The cap closes the top of a hand pipette and is the bearing of its mode wheel. z runs up from the housing's rim.
- Rim: oval, 34.4 mm wide, 19.6 mm forward and 17.4 mm rearward of the wheel's axis, wall 1.4 mm. Inside are ledges at x ±14.5, y ±4.6, underside at z −7.75.
- Hub: 12 mm journal from z 0.2 to 5.2. Its forward arm, 5 mm wide, lies between z −1 and 0.2 and must stop at ±25°, even under 0.5 N·m.
- Centring spring round the bearing: at least 15.1 mm inside, z 0.3 to 2.9. Its two legs point rearward to radius 12.8 and need a fixed post between them, outside the hub's own post, which ends at radius 10.7.
- Wheel: turns from z 5.2 up, hollow between radii 5.9 and 11.
- Drips fall from above, with electronics underneath; wiped with 70 % ethanol.
- 20,000 a year.

Liquid must not follow the hub down to the electronics. The bearing's bore therefore ends in an upstand 2 mm above the cap's top, hidden in the wheel's hollow. The bore is 12.3 to 12.5 mm for the 12 mm journal.

Outside, the bearing measures at most 14.8 mm where the spring sits, so the coil stays free when it winds down to 15.1 mm. A post between radii 11.1 and 12.5 holds whichever leg the hub is not pushing.

Two blocks under the ceiling stop the hub's arm. A twist of 500 N·mm gives 500 / 9.6 = 52 N. The blocks are 5.5 mm long in that direction, so they bend at 52 × 3.9 / (1.8 × 5.5² / 6) = 22 MPa.

Four snap arms catch under the ledges. They are 8 mm long, about 1 mm thick and flex 0.4 mm, a strain of 1.5 × 1.05 × 0.4 / 8² = 1 %, which PC-ABS bears. Moulding forms all this in one piece.

CAD program (FreeCAD, mm):

```python
"""Cap. The housing's rim, z 0 in the brief, lies at z 206 here; forward is -Y."""

import math

import FreeCAD as App
import Part
from FreeCAD import Vector

SIDES = (-1, 1)
DRAFT = 0.6
BODY = [(87, 12.7, 15.3, 13, 1.1), (117, 13.9, 17.4, 14.6, 1.25), (146.5, 15.2, 19.2, 16, 1.4), (176, 16.5, 19.6, 17, 1.45), (206, 17.2, 19.6, 17.4, 1.45)]
BODY_TOP = BODY[-1][0]
WALL = 1.4
CAP_TOP, CAP_CEILING, CATCH_X, CATCH_Z, CATCH_Y, CATCH_W, BARB = 211, 209.5, 14.5, 198, 4.6, 3, 0.4
UPSTAND = 2
HUB_Z = 205
HUB_T = 1.2
JOURNAL_D = 12
SWING = 25
ARM_W = 5
STOP = (5.5, 1.8)
CENTRING_WIRE = 0.8
CENTRING_PITCH = 0.85
CENTRING_Z = 206.7
LEG_ANGLE = 15
LEG_BEND = 1.2
CAP_POST = (11.1, 12.5)
CENTRING_WRAP = 2 * 360 + 2 * LEG_ANGLE
CENTRING_RISE = CENTRING_PITCH * CENTRING_WRAP / 360


def arch(z, half, depth, full):
    """Half of the housing's outline; it leans in from the parting for draft."""
    curve = Part.BezierCurve()
    curve.setPoles([
        Vector(half, 0, z),
        Vector(0.97 * half, full * depth, z),
        Vector(0, (8 - 4 * full) / 3 * depth, z),
        Vector(-0.97 * half, full * depth, z),
        Vector(-half, 0, z),
    ])
    return curve.toShape()


def head_outline(z, inset):
    _, half, front, rear, full = BODY[-1]
    return Part.Wire([arch(z, half - inset, depth, full) for depth in (inset - front, rear - inset)])


def head_loft(*sections):
    """A solid through head outlines, each given as (z, inset)."""
    return Part.makeLoft([head_outline(z, inset) for z, inset in sections], True, True)


def spring_post(z, grow):
    """The outline of a post that stands between the centring spring's legs."""
    inner, outer = CAP_POST[0] - grow, CAP_POST[1] + grow
    gap = LEG_BEND - CENTRING_WIRE / 2 + grow
    sin, cos = math.sin(math.radians(LEG_ANGLE)), math.cos(math.radians(LEG_ANGLE))

    def corner(r, side):
        along = math.sqrt(r**2 - gap**2)
        return Vector(side * (gap * cos + along * sin), along * cos - gap * sin, z)

    return Part.Wire([
        Part.Arc(corner(outer, 1), Vector(0, outer, z), corner(outer, -1)).toShape(),
        Part.makeLine(corner(outer, -1), corner(inner, -1)),
        Part.Arc(corner(inner, -1), Vector(0, inner, z), corner(inner, 1)).toShape(),
        Part.makeLine(corner(inner, 1), corner(outer, 1)),
    ])


def stop_outline(z, grow, side):
    x, y = side * (ARM_W + STOP[0]) / 2, -9.6
    dx, dy = (STOP[0] - 0.03) / 2 + grow, STOP[1] / 2 + grow
    corners = [(x - dx, y - dy), (x + dx, y - dy), (x + dx, y + dy), (x - dx, y + dy), (x - dx, y - dy)]
    return Part.makePolygon([Vector(px, py, z) for px, py in corners])


def drafted(outline, z, height, *args):
    """A solid that widens upwards from an outline by the draft."""
    grow = height * math.tan(math.radians(DRAFT))
    return Part.makeLoft([outline(z, 0, *args), outline(z + height, grow, *args)], True, True)


seat = CENTRING_Z + CENTRING_RISE + CENTRING_WIRE / 2 + 0.1

shell = head_loft((BODY_TOP, 0), (CAP_TOP - 1.4, 0.1), (CAP_TOP - 0.7, 0.7), (CAP_TOP, 3.8))
shell = shell.cut(head_loft((BODY_TOP, WALL + 1.1), (CAP_CEILING - 0.7, WALL + 1.2), (CAP_CEILING, 4.2)))

skirt = head_loft((BODY_TOP - 1.2, WALL + 0.25), (BODY_TOP, WALL + 0.1))
skirt = skirt.cut(head_loft((BODY_TOP - 1.2, WALL + 1.05), (BODY_TOP, WALL + 1.1)))
for side in SIDES:
    corner = Vector(side * CATCH_X - 4, -(CATCH_Y + CATCH_W), BODY_TOP - 2)
    skirt = skirt.cut(Part.makeBox(8, 2 * (CATCH_Y + CATCH_W), 2, corner))

boss_z = HUB_Z + HUB_T + 0.1
parts = [
    skirt,
    Part.makeCone(7.3, 7.4, seat - boss_z, Vector(0, 0, boss_z)),
    Part.makeCylinder(8.7, CAP_CEILING - seat, Vector(0, 0, seat)),
    Part.makeCone(7.3, 7.2, UPSTAND, Vector(0, 0, CAP_TOP)),
    drafted(spring_post, HUB_Z + 0.5, CAP_CEILING - HUB_Z - 0.3),
]

# stops of the hub's arm
for side in SIDES:
    stop = drafted(stop_outline, HUB_Z - 0.3, CAP_CEILING - HUB_Z + 0.5, side)
    parts.append(stop.rotated(Vector(0, 0, 0), Vector(0, 0, 1), side * SWING))

# snap arms
x = CATCH_X - 0.1
profile = [(x - 0.9, CATCH_Z - 2), (x, CATCH_Z - 2), (CATCH_X + BARB, CATCH_Z - 0.4), (CATCH_X + BARB, CATCH_Z), (x, CATCH_Z), (x, BODY_TOP),
           (x + 1, BODY_TOP), (x + 1, CAP_CEILING), (x - 1.1, CAP_CEILING)]
for side in SIDES:
    for y in (CATCH_Y, -CATCH_Y):
        points = [Vector(side * px, y - CATCH_W / 2, pz) for px, pz in profile]
        face = Part.Face(Part.makePolygon(points + points[:1]))
        parts.append(face.extrude(Vector(0, CATCH_W, 0)))

bore = Part.makeCone(JOURNAL_D / 2 + 0.25, JOURNAL_D / 2 + 0.16, CAP_TOP + UPSTAND - HUB_Z, Vector(0, 0, HUB_Z))

result = shell.multiFuse(parts).cut(bore).removeSplitter()
Part.show(result)
```
